Two thin walls of a dulcimer's soundbox meet in a mitre, which needs backing from inside. Take the outer corner as datum, with Y toward the head and X outward.

- The walls are 3 mm thick. From the corner, one leans inward at 11 degrees toward the head, the other at 28.5 degrees toward the tail.
- The plates above and below are 70 mm apart and are glued to the block.
- A cross brace on the back plate ends here, centred at Y = 14 mm. It is 6 mm wide and 8 mm high at its end and must be located.
- A 12 mm rubber foot sits outside the back plate at X = -14, Y = 2.5 mm and should have solid wood above it.
- 40 a year of this hand.

I saw the block from mahogany, 70 mm high to fill the space between the plates. Two of its faces follow the inner faces of the walls and meet behind the mitre, so each wall has its own glue face.

It runs from Y = -21 to +29 mm, and its flat inner face lies at X = -22 mm. That covers the whole foot, which reaches from X = -20 to -8 mm.

The brace end drops into a notch in the back edge, 7 mm wide and 8 mm deep. This leaves 0.5 mm on each side for fitting. The notch runs right through, so a straight pass cuts it and no rounded corner is left to foul the square brace.

The part in CadQuery (millimetres):

```python
"""Corner block right."""

import cadquery as cq
from math import cos, radians, sin, tan

DEPTH = 76
PLATE_T, SIDE_T = 3, 3
RIM_H = DEPTH - 2 * PLATE_T
CORNER_X, CORNER_Y = 144, 266  # where the outer faces of the sides meet, in the soundbox's coordinates
SHORT_ANGLE, LONG_ANGLE = 28.5, 11  # the lean of the sides
CORNER_MITRE = (SHORT_ANGLE + LONG_ANGLE) / 2
CORNER_BLOCK_X, CORNER_BLOCK_Y = 122, (245, 295)
HOUSING_PLAY = 0.5  # on each side of the brace in its notch
BACK_BRACE = 280, 6, 14
BRACE_END_H = 8


def slope(angle):
    return tan(radians(angle))


def rim_angle(y):
    """The lean of the right-hand side at y."""
    return LONG_ANGLE if y > CORNER_Y else -SHORT_ANGLE


def rim_x(y, inset=SIDE_T):
    """Half the width of the rim at y, so far inside its outer face."""
    return CORNER_X - (y - CORNER_Y) * slope(rim_angle(y)) - inset / cos(radians(rim_angle(y)))


def corner_outline():
    """The corner block's section, about the outer corner of the sides."""
    reach = -SIDE_T / cos(radians(CORNER_MITRE))
    angle = radians(LONG_ANGLE - CORNER_MITRE)
    bisector = (reach * cos(angle), reach * sin(angle))
    low, high = [(rim_x(y) - CORNER_X, y - CORNER_Y) for y in CORNER_BLOCK_Y]
    return [low, bisector, high, (CORNER_BLOCK_X - CORNER_X, high[1]), (CORNER_BLOCK_X - CORNER_X, low[1])]


edge = -1

housing = cq.Workplane("XY", origin=(0, BACK_BRACE[0] - CORNER_Y, edge * RIM_H / 2)).box(
    CORNER_X, BACK_BRACE[1] + 2 * HOUSING_PLAY, 2 * BRACE_END_H
)

block = (
    cq.Workplane("XY")
    .polyline(corner_outline())
    .close()
    .extrude(RIM_H / 2, both=True)
    .cut(housing)
)

result = block
```
